- Magnetic ring on the shaft of a levitated vacuum pump rotor. The upper radial magnets pull on it, and four inductive sensors read its outside.
- Datum: underside of the shaft's 44.7 mm shoulder, measured downward. The steel shaft's seat is 31.03 mm in diameter, from 3 to 62.5 mm. A distance ring starts at 64 mm.
- Below the seat the shaft is at most 29.95 mm thick; the ring is fitted from that end.
- Eight magnet poles stand on a 44.8 mm circle, from 1 to 45 mm. Their running gap is 0.4 mm.
- The sensors' 6 mm faces stand on a 45.2 mm circle, centred at 57 mm.
- The fitted shaft is lowered through a bearing with a 45 mm bore.
- 27,000 rpm; 81 N of magnet pull when the pump lies on its side.
- Purge nitrogen at low pressure, so little cooling; corrosive gas if the purge fails.
- 500 a year.

At 27,000 rpm the surface passes 8 × 450 = 3,600 poles a second. In solid steel this would drive eddy currents, and a floating rotor sheds heat badly. The ring is therefore a bonded stack of washers, stamped from 0.2 mm electrical steel. Eddy loss goes with thickness squared, so 0.35 mm sheet would lose about three times as much.

One 64 mm stack serves both magnets and sensors, so the sensors read the same surface that the magnets pull. The 44 mm outside gives the 0.4 mm gap and passes the 45 mm bearing with 0.5 mm a side.

The 31 mm bore is 0.03 mm smaller than its seat, and the ring is shrunk on hot. It clears the 29.95 mm shaft below, so it can only grip on its own seat. Speed stresses the bore by 0.825ρω²(R² + 0.21r²) = 27 MPa. That opens it by 15.5 × 27/200,000 = 0.002 mm on the radius, against 0.015 mm of interference. Nickel plating guards the steel if the purge fails.

CAD program (CadQuery, mm):

```python
"""Upper target. z = 0 is its lower end, 64 mm below the shaft's shoulder; z points up, to the shoulder at z = 64."""

import cadquery as cq

CORE_R = 15
SEAT_STEP = 0.5
TARGET_R = 22
TARGET_H = (40, 64)
TARGET_BORE_R = (CORE_R - SEAT_STEP, CORE_R + SEAT_STEP)  # the seats are stepped, so a hot target slides only its own length


def make_ring(inner, outer, height):
    return cq.Workplane("XY").circle(outer).circle(inner).extrude(height)


k = 1
stock = 0

result = make_ring(TARGET_BORE_R[k] - stock, TARGET_R + stock, TARGET_H[k])
```
